This hub joins a polisher's platen to its bearing and shaft, and feeds cooling water through. Heights in mm from the bearing's underside; angles from the machine's right.

- Bearing: bore 300, width 25, inner ring clamped from below by eight M8 on 270.
- Shaft seal: 320 bore, heights 33 to 51.
- Shaft flange: 139.93 diameter, top at 59, with a 40×3 O-ring let into it round the bore; six M12 on 104 from 30°, 12 mm dowels at 120° and 300°.
- Water, 3 bar: supply rises in a 19.01 tube ending at 100; return runs down around it in the shaft's 31 bore.
- Cooling tray: underside at 140, recess 100×6; six M12 on 150 from 0°, dowels at 90° and 210°; ports on 280, return 0°, supply 30°, sealed by 16×2 O-rings.
- Load: 7.6 kN down, 1,100 N·m, 78 rpm.
- 40 a year.

Thrust, torque and two water streams meet in this hub, so it is one thick body with drilled ways. I cast it in ductile iron from a foam pattern and turn it all over. Electroless nickel then protects the ways and the face on which the seal runs.

A shoulder from 300 to 320 mm sets the thrust on the bearing's inner ring. The underside stands 0.25 mm above the ring's, so the clamp grips the bearing first.

The tube is pressed into an 18.97 mm bore, which parts the streams. Above its end, a radial way at height 112 mm takes the supply; below it, one at 74 mm brings the return. Each runs midway between the screws at its height, and an 11 mm riser links it to its port. The ways' outer ends are tapped G1/4 for plugs.

If friction failed, the two shaft dowels would each carry 1,100 / (2 × 0.052) = 10.6 kN, or 94 MPa.

The model, in FreeCAD:

```python
"""Rotating seat."""

import math
import FreeCAD as App
import Part
from FreeCAD import Vector

INNER_CLAMP_R = 135
CLAMP_NIP = 0.25  # the hub stands clear of the clamp ring, so that the ring squeezes even a bearing that is 0.15 under width
HUB_H, HUB_R, HUB_RECESS = 140, 160, 59  # the rotating seat
SHAFT_SCREW_R = 52
WATER_R, WATER_WAY_D, WATER_RISER_D = 140, 11.8, 11  # the ways have the core size of G1/4
WATER_WAYS = [(0, 74), (30, 112)]  # return and supply in the rotating seat: angle, height
TUBE_SEAT_D = 18.97
TRAY_SCREW_R = 75
SHAFT_DOWEL_ANGLES, TRAY_DOWEL_ANGLES = (120, 300), (90, 210)  # the tray goes on one way only, with its ports over the seat's
TIGHT = 0.03  # by which the seats of pressed pins and keys are under size
DOWEL_D = 12
DOWEL_L = 30
G_QUARTER = 13.157
ROLLER_D = 300  # bore
ROLLER_B = 25  # width


def polar(radius, angle):
    return radius * math.cos(math.radians(angle)), radius * math.sin(math.radians(angle))


def bolt_circle(radius, count, start=0):
    return [polar(radius, start + 360 * k / count) for k in range(count)]


def holes(places, diameter, start, end):
    """Cylinders along z, to be cut away."""
    return [Part.makeCylinder(diameter / 2, end - start, Vector(x, y, start)) for x, y in places]


def turned(*section):
    """Revolves a section of (radius, height) points about z."""
    points = [Vector(r, 0, z) for r, z in section]
    face = Part.Face(Part.makePolygon(points + points[:1]))
    return face.revolve(Vector(0, 0, 0), Vector(0, 0, 1), 360)


def shaft_dowels():
    return [polar(SHAFT_SCREW_R, angle) for angle in SHAFT_DOWEL_ANGLES]


def tray_dowels():
    return [polar(TRAY_SCREW_R, angle) for angle in TRAY_DOWEL_ANGLES]


def make_seat_blank():
    """The rotating seat as turned."""
    return turned((115, CLAMP_NIP), (ROLLER_D / 2 - 1, CLAMP_NIP), (ROLLER_D / 2, CLAMP_NIP + 1), (ROLLER_D / 2, ROLLER_B),
                  (HUB_R, ROLLER_B), (HUB_R, HUB_H - 4), (HUB_R - 2, HUB_H),
                  (49.94, HUB_H), (49.94, HUB_H + 4), (49, HUB_H + 5), (0, HUB_H + 5), (0, 122), (TUBE_SEAT_D / 2, 122), (TUBE_SEAT_D / 2, 85), (15, 85),
                  (15, HUB_RECESS), (70, HUB_RECESS), (70, HUB_RECESS - 4), (112, HUB_RECESS - 4))


seat = make_seat_blank()
seat = seat.cut(holes(bolt_circle(INNER_CLAMP_R, 8), 8, 0, 18))
seat = seat.cut(holes(bolt_circle(SHAFT_SCREW_R, 6, 30), 12, HUB_RECESS, HUB_RECESS + 26))
seat = seat.cut(holes(bolt_circle(TRAY_SCREW_R, 6), 12, HUB_H - 26, HUB_H))
seat = seat.cut(holes(shaft_dowels(), DOWEL_D - TIGHT, HUB_RECESS, HUB_RECESS + DOWEL_L / 2 + 3))
seat = seat.cut(holes(tray_dowels(), DOWEL_D - TIGHT, HUB_H - DOWEL_L / 2 - 3, HUB_H))
for angle, height in WATER_WAYS:
    mouth = Vector(*polar(HUB_R, angle), height)
    inward = Vector(*polar(-1, angle), 0)
    seat = seat.cut(Part.makeCylinder(WATER_WAY_D / 2, HUB_R, mouth, inward))
    seat = seat.cut(Part.makeCylinder(G_QUARTER / 2, 12, mouth, inward))  # G1/4, plugged
    seat = seat.cut(holes([polar(WATER_R, angle)], WATER_RISER_D, height, HUB_H))
    seat = seat.cut(holes([polar(WATER_R, angle)], 20, HUB_H - 1.5, HUB_H))

result = seat
Part.show(result)
```
